A 6 kV load-break switch needs a carrier inside its cubicle of thin sheet. Positions are x from the left wall, y from the front's outer face, z from the foot.

- Front and back sheets have their inner faces at y 2 and 798; both can hold the part.
- Six insulators with 72 mm feet and M12 studs seat at x 41: y 223, 423, 623 at z 1610; y 217, 417, 617 at z 1210.
- Switch shaft at x 215, z 1300: journal 44 in front, 25 at the rear.
- Earthing shaft at x 415, z 1140: 25 at both ends.
- Two stops screw in from the front, M10, at x 123, z 1300 and x 503.5, z 1163.7. The first takes blows of about 5 kN, estimated.
- In a fault, phases repel with 2e-7 x 40,000² / 0.2 = 1.6 kN/m.
- 160 a year.

Insulators, shafts and stops must keep their places relative to each other, and the thin case cannot ensure that under blows of 5 kN. One U of 12 mm plate therefore carries them all: the insulators on its web, the shafts and stops in its two ears.

The thickness gives an M12 stud one diameter of thread and each journal a bearing about 12 mm wide. The bores are laser-cut, so they are 0.3 mm larger than the journals.

The web is reduced to two rails, 80 mm high, which just hold the 72 mm feet. The window between them and the notch below take out 560 x 430 x 12 mm, or 23 kg. The ears reach out to x 530 for the earthing stop, and slope down above the shafts, where they carry nothing.

At 160 a year, a laser-cut blank with two folds needs no tools, and S235 bends well at an inside radius of 16 mm.

CAD program (OpenSCAD, mm):

```openscad
// Switch frame. Carries each row of insulators on a rail of its web, and both shafts in its ears. A feeder's reaches down to the fuses' lower ends.

$fn = 96;
eps = 0.1;

// Evenly spaced places, centred on middle.
function row(count, pitch, middle = 0) =
    [for (k = [0 : count - 1]) middle + (k - (count - 1) / 2) * pitch];

function polar(radius, angle, centre = [0, 0]) =
    centre + radius * [cos(angle), sin(angle)];

CASE_T = 2;
MV_D = 800;
// planes of the blades; insulators and strips lie beside them
POLES = row(3, 200, 390);
STRIP_Y = 27;
UPPER_POST_Y = 33;
SEAT_X = 41;
SWITCH_T = 12;
SWITCH_Z = [1060, 1650];
SWITCH_RAIL = 80;
SWITCH_EAR = 530;
MAIN_SHAFT = [215, 1300];  // x, z
EARTH_SHAFT = [415, 1140];
JOURNAL_D = 25;
SHAFT_PLAY = 0.3;
HUB_D = 44;
UPPER_POST_Z = 1610;
HINGE_POST_Z = 1210;
TAIL_Z = 940;
MAIN_STOP = [92, 180];
EARTH_TOGGLE = [91.6, 15];  // radius and direction of the post that holds the earthing switch's spring and stops its disc
POST_THREAD = 10;
MAIN_POST = polar(MAIN_STOP[0], MAIN_STOP[1], MAIN_SHAFT);
EARTH_POST = polar(EARTH_TOGGLE[0], EARTH_TOGGLE[1], EARTH_SHAFT);
STOP_POSTS = [MAIN_POST, EARTH_POST];
FUSE_L = 292;
CAP_L = 33;
FUSE_LOW_Z = TAIL_Z - FUSE_L - CAP_L;

fused = false;

foot = SWITCH_Z[0];
top = SWITCH_Z[1];
tip = SWITCH_EAR;
web = [SEAT_X - SWITCH_T, SEAT_X];
half = SWITCH_RAIL / 2;
bend = 16;  // inside radius

// A rectangle with round corners between two values on each axis.
module rounded(u, v, radius) {
    translate([u[0] + radius, v[0] + radius])
        offset(r = radius)
            square([u[1] - u[0] - 2 * radius, v[1] - v[0] - 2 * radius]);
}

// The section of the web and both ears, drawn in x, y.
module folded() {
    outer = bend + SWITCH_T;
    difference() {
        rounded([web[0], tip + 2 * outer], [CASE_T, MV_D - CASE_T], outer);
        rounded([web[1], tip + 4 * outer],
                [CASE_T + SWITCH_T, MV_D - CASE_T - SWITCH_T], bend);
        translate([tip, 0])
            square([3 * outer, MV_D]);
    }
}

// Holes along y from the front, at points in x, z.
module drill(d, points, depth) {
    for (p = points)
        translate([p[0], 0, p[1]])
            rotate([-90, 0, 0])
                cylinder(d = d, h = depth);
}

module insulator_seats() {
    rows = concat([[UPPER_POST_Y, UPPER_POST_Z], [STRIP_Y, HINGE_POST_Z]],
                  fused ? [[STRIP_Y, FUSE_LOW_Z]] : []);
    for (r = rows, pole = POLES)
        translate([web[0] - eps, pole + r[0], r[1]])
            rotate([0, 90, 0])
                cylinder(d = 12, h = SWITCH_T + 2 * eps);
}

// Openings in the web between the rails.
module windows() {
    rails = [FUSE_LOW_Z, HINGE_POST_Z, UPPER_POST_Z];
    for (k = [0 : len(rails) - 2])
        translate([web[0] - eps, 0, 0])
            rotate([90, 0, 90])
                linear_extrude(SWITCH_T + 2 * eps)
                    rounded([3 * half, MV_D - 3 * half],
                            [rails[k] + half, rails[k + 1] - half], 20);
}

// The space above the sloping edges of the ears.
module ear_slope() {
    translate([0, MV_D, 0])
        rotate([90, 0, 0])
            linear_extrude(MV_D)
                polygon([
                    [100, top + eps],
                    [100, MAIN_SHAFT[1] + 140],
                    [tip, EARTH_SHAFT[1] + 50],
                    [tip + eps, EARTH_SHAFT[1] + 50],
                    [tip + eps, top + eps]
                ]);
}

module frame() {
    difference() {
        union() {
            translate([0, 0, foot])
                linear_extrude(top - foot)
                    folded();
            if (fused)
                translate([web[0], half, FUSE_LOW_Z - half])
                    cube([SWITCH_T, MV_D - 2 * half, foot - FUSE_LOW_Z + half + eps]);
        }
        ear_slope();
        windows();
        insulator_seats();
        drill(JOURNAL_D + SHAFT_PLAY, [MAIN_SHAFT, EARTH_SHAFT], MV_D);
        drill(HUB_D + SHAFT_PLAY, [MAIN_SHAFT], 20);
        drill(POST_THREAD, STOP_POSTS, 20);
    }
}

frame();
```
